Where a robot's wiring harness crosses a joint it must be gripped on both sides, deep inside housings that a hand cannot enter. The holder meets two M3 fixings 7 mm apart on a flat face, and carries a nylon cable clip, 10 mm wide with an M4 screw, whose centre lies 29 mm inside that face and whose seat is 14 mm from the nearer fixing; in one of the four places these are 32 and 11 mm. It goes in through windows as narrow as 18 mm, resists only the harness's twist as a joint turns up to 190° each way, and stays dry under covers; with four in each robot, 8,000 are used a year.

The clip has to be closed where a screwdriver can reach it, so I carry it on an angle: the harness is clipped outside, and then the leg goes in through the window and the foot is screwed down.

Mild steel strip, 3 mm thick and 14 mm wide, passes the 18 mm window with 2 mm on each side. It is laser cut, bent once to a 3 mm inside radius and zinc plated. The leg is 38 mm long, so it backs the full 10 mm width of the clip round a screw 32 mm from the foot's back. Three feet lie on the outside of their face, which puts that screw 29 mm inside; the fourth lies under its face, with the clip on the leg's other side. That face is a loose hatch: the foot is screwed to it first, the harness is clipped, and the leg goes in with the hatch. The foot is 26 mm long, with two 3.4 mm holes at 14 and 21 mm from the leg's back. Two screws keep it from turning when the harness twists.

The clip's M4 thread is tapped straight into the leg. No nut is then needed, which could fall into the housing.

CAD program (CadQuery, mm):

```python
"""Short cable bracket."""

import cadquery as cq

CLEAR = {2.5: 2.9, 3: 3.4, 4: 4.5, 5: 5.5, 6: 6.6}
BRACKET_T, BRACKET_W, BRACKET_FOOT, BRACKET_HOLES = 3, 14, 26, (14, 21)
BRACKET_SHORT = 38
BRACKET_CLIP = 32


def cable_bracket(length):
    """An angle of strip, its foot along +x."""
    bend = 2 * BRACKET_T
    strip = (
        cq.Workplane("XZ")
        .moveTo(BRACKET_FOOT, 0)
        .lineTo(BRACKET_FOOT, BRACKET_T)
        .lineTo(bend, BRACKET_T)
        .tangentArcPoint((BRACKET_T, bend), relative=False)
        .lineTo(BRACKET_T, length)
        .lineTo(0, length)
        .lineTo(0, bend)
        .tangentArcPoint((bend, 0), relative=False)
        .close()
        .extrude(BRACKET_W / 2, both=True)
    )
    holes = (
        cq.Workplane("XY")
        .pushPoints([(x, 0) for x in BRACKET_HOLES])
        .circle(CLEAR[3] / 2)
        .extrude(BRACKET_T)
    )
    return strip.cut(holes)


# clip screw, M4
clip_screw = cq.Workplane("YZ").center(0, BRACKET_CLIP).circle(4 / 2).extrude(2 * BRACKET_T)

result = cable_bracket(BRACKET_SHORT).cut(clip_screw)
```
